We need a stiff holder that carries a thin delivery tube down to a flask. 1,500 a year.

Two sprung jaws hold it upright. Measured from the lower jaw's underside, they grip from 0 to 6 mm and from 20 to 26 mm. They are made for an 8 mm round, which either slides through them or snaps in sideways through 6.8 mm mouths, with up to 45 N. The user slides it to set its height.

A moulded tip pushes into its lower end. The tip's spigot is 5.1 mm across and 6 mm long, with three crush ribs that reach 5.24 mm, and it has a 6 mm shoulder. The delivery tube, 2.5 mm outside, comes in at the top on a bend and runs down to the tip.

Leave at least 20 mm above the upper jaw for the fingers, and hang the lower end at least 25 mm under the lower jaw. Reagent drips on it: acids, dilute alkalis, ethanol and other solvents.

One constant section does all of this, so it is extruded PP tube cut to length, with no mould. PP stands up to most dripped acids, dilute alkalis and alcohols. Hydrocarbon and chlorinated solvents swell it and strong oxidising acids, such as concentrated nitric, attack it, so the user must wipe those off at once.

The jaws ask for 8 mm outside. The bore is 5 mm, so the tip's spigot is 0.1 mm tight and its ribs bite about 0.12 mm a side. That leaves a 1.5 mm wall to keep the tube round as it snaps through the jaws. The 2.5 mm delivery tube has room to enter on its bend.

For length, the jaws take 26 mm, and the fingers and the drop below need at least 45 more, 71 mm in all. I cut it at 81 mm, which allows for instance 24 mm above the jaws and 31 mm below. The outside stays plain over its whole length, so that it can slide to any height.

The model, in build123d:

```python
"""Wand. z = 0 is its lower end; with 31 mm hanging, the lower jaw's underside is at z = 31."""

from build123d import *

PASSAGE_D = 3
RETURN_TUBE = 4
RETURN_L = 60
FILL_D = 6
FILL_L = 125
TUBE_WALL = 0.5
WAND_D, WAND_BORE, WAND_Z = 8, 5, (140, 221)
CUT = Mode.SUBTRACT


def make_tube(d, bore, length):
    with BuildPart() as tube:
        with BuildSketch():
            Circle(d / 2)
            Circle(bore / 2, mode=CUT)
        extrude(amount=length)
    return tube.part


TUBES = {"filling": (FILL_D, FILL_D - 2 * TUBE_WALL, FILL_L),
         "return": (RETURN_TUBE, PASSAGE_D, RETURN_L), "wand": (WAND_D, WAND_BORE, WAND_Z[1] - WAND_Z[0])}  # outside, bore, length

result = make_tube(*TUBES['wand'])
```
